An operator frees a power module from its bay by pressing down a flat latch spring with the thumb. Design the piece the thumb touches; it must be easy to spot among dark cables.

The spring ends in a hardened steel tongue, 1.2 mm thick, 9 wide and 13 long, pointing forward from a wider shoulder, with a 3.5 mm hole 6.5 mm from that shoulder. Take the shoulder and the tongue's middle plane as datum. The thumb presses with up to 25 N, thousands of times, and may also drag forward. The piece must never come loose or rattle.

Stay within 22 mm forward of the shoulder and 8 mm above the datum plane. It sits beside mains parts, so the material must be flame retardant. Quantity: 40,000 a year.

Screws or a snap fit on a 9 mm tongue could work loose, so I mould the grip straight over it. Plastic fills the 3.5 mm hole and locks the grip against a forward drag. The material is flame-retardant PC-ABS, tough and easily coloured; orange stands out.

The body is 14 mm wide and 17.5 long, which leaves about 2.5 mm of plastic beside the tongue and 4.5 mm beyond its tip. Underneath there are 2.8 mm. Near the shoulder the top is only 3 mm above the datum; it then steps up to a pad at 5.5 mm. That step and a shallow dish, 0.5 mm deep, tell the thumb where to press. The front upper edge is rounded at 5 mm.

The mould parts at the flat underside and steps up to the steel at the shoulder. The sides and the front lean 1.5 degrees so the body releases.

The model, in CadQuery:

```python
"""Grip."""

from math import radians, tan
import cadquery as cq

LEAF_T = 1.2
TONGUE_W, TONGUE_L, TONGUE_HOLE = 9, 13, 3.5  # the grip is moulded through the hole
GRIP_W, GRIP_L, GRIP_LOW, GRIP_NECK, GRIP_PAD = 14, 17.5, 3.4, 3, 5.5


def grip_body():
    slope = tan(radians(1.5))
    lean = (GRIP_LOW + GRIP_PAD) * slope
    side = (
        cq.Workplane("YZ")
        .polyline([(0, -GRIP_LOW), (0, 0), (-lean, GRIP_NECK), (-5.2, GRIP_NECK), (-7.5, GRIP_PAD),
                   (lean - GRIP_L, GRIP_PAD), (-GRIP_L, -GRIP_LOW)])
        .close()
        .extrude(GRIP_W, both=True)
        .edges(cq.selectors.NearestToPointSelector((0, lean - GRIP_L, GRIP_PAD)))
        .fillet(5)
        .edges("|X")
        .edges(cq.selectors.BoxSelector((-1, -7.6, GRIP_NECK - 1), (1, -5, GRIP_PAD + 1)))
        .fillet(2)
    )
    height = GRIP_PAD + GRIP_LOW + 1
    low, high = GRIP_W / 2, GRIP_W / 2 - height * slope
    front = (
        cq.Workplane("XZ")
        .polyline([(-low, -GRIP_LOW), (low, -GRIP_LOW), (high, height - GRIP_LOW), (-high, height - GRIP_LOW)])
        .close()
        .extrude(GRIP_L)
    )
    dish = cq.Workplane("XZ", origin=(0, -10.8, GRIP_PAD + 14.5)).sphere(15)
    return (
        side.intersect(front)
        .edges()
        .filter(lambda e: abs(e.Center().x) > 6 and e.Center().z > 0.1 - GRIP_LOW and e.Center().y < -1)
        .fillet(1.2)
        .cut(dish)
    )


def tongue():
    """The end of the leaf that sits in the grip, drawn 1 longer than the pocket at its open end."""
    return (
        cq.Workplane("XY")
        .center(0, (1 - TONGUE_L) / 2)
        .rect(TONGUE_W, TONGUE_L + 1)
        .extrude(LEAF_T / 2, both=True)
        .edges("|Z and <Y")
        .fillet(1)
        .cut(cq.Workplane("XY", origin=(0, -TONGUE_L / 2, 0)).circle(TONGUE_HOLE / 2).extrude(LEAF_T, both=True))
    )


result = grip_body().cut(tongue())
```
